Seen from the side, an open-framed robot head needs a curved line over its top to read as a head. This part draws that line and carries nothing.

From the tilt axis: it is held only at the back, against the end of a tail plate 90 mm behind the axis, by two M3 screws 20 mm apart and 21 mm below it. A second pair, 4 mm below the axis, clamps it between a connector holder and a bar. Two 5 mm camera cables pass its edges at the back, about 46 mm above the axis and 32 mm either side of centre. It must clear cables up to 61 mm above the axis and end over the cameras, whose bodies lie 56 to 90 mm ahead. The head moves at up to 60°/s. One a year.

Since it carries only itself, a light bent strip is enough: 5052-H32 sheet, 1.5 mm thick, about 58 g. It is laser-cut flat, rolled and polished, because it is the most visible surface.

The width is 54 mm, which leaves a little over 2 mm to each camera cable at the back. From the tail the strip rises straight, turns through a radius of 88 mm and runs almost level to 96 mm ahead of the axis. Over the middle of the head it passes about 30 mm above the cables. The large radius makes the curve and needs rolling rather than a press-brake bend.

Four 3.4 mm holes match the two screw pairs, and all four corners are rounded to 3 mm for hands.

Held at one end, the strip is springy: a newton on the front edge moves it about 3.5 mm. It may quiver after a quick stop, and nobody should lift the head by it.

The part in build123d (millimetres):

```python
"""Crown strip."""

from build123d import *

X = Vector(1, 0, 0)
BOTH = (-1, 1)
DOWN = (Align.CENTER, Align.CENTER, Align.MAX)


def seats(normal, points):
    """Places of holes and of what goes into them; the normal points out of the face."""
    return [Plane(origin=p, z_dir=normal).location for p in points]


CLEAR = {2: 2.4, 3: 3.4, 4: 4.5, 5: 5.5}
PLATE = 6  # thickness of the tail plate
TAIL_Z = -18
TAIL_END = -90
CROWN_T, CROWN_W, CROWN_R, CROWN_CORNER = 1.5, 54, 88, 3
CROWN_PATH = [(TAIL_END - CROWN_T / 2, -26), (TAIL_END - CROWN_T / 2, 98), (96, 85)]
HOLDER_T = 18
HOLDER_TOP = 2
INLINE_X = TAIL_END - CROWN_T - HOLDER_T / 2
BAR_H = 12
HOLDER_BACK = INLINE_X - HOLDER_T / 2
CROWN_SCREWS = seats(-X, [(HOLDER_BACK, s * 10, TAIL_Z - PLATE / 2) for s in BOTH])
BAR_SCREWS = seats(-X, [(HOLDER_BACK, s * 10, HOLDER_TOP - BAR_H / 2) for s in BOTH])


def bore(d, depth, start=0, lead=0):
    with Locations((0, 0, -start)):
        Cylinder(d / 2, depth, align=DOWN, mode=Mode.SUBTRACT)
        if lead:
            Cone(d / 2, d / 2 + lead, lead, align=DOWN, mode=Mode.SUBTRACT)


def bent(path, thickness, radius, plane):
    """The section of a bent strip."""
    with BuildSketch(plane) as sketch:
        with BuildLine():
            FilletPolyline(*path, radius=radius + thickness / 2)
        trace(line_width=thickness)
    return sketch.sketch


with BuildPart() as crown:
    extrude(bent(CROWN_PATH, CROWN_T, CROWN_R, Plane.XZ), CROWN_W / 2, both=True)
    corners = [(x, s * CROWN_W / 2, z) for x, z in (CROWN_PATH[0], CROWN_PATH[-1]) for s in BOTH]
    fillet([crown.edges().sort_by_distance(corner)[0] for corner in corners], CROWN_CORNER)
    with Locations(*CROWN_SCREWS, *BAR_SCREWS):
        bore(CLEAR[3], CROWN_T + 1, HOLDER_T)

result = crown.part
```
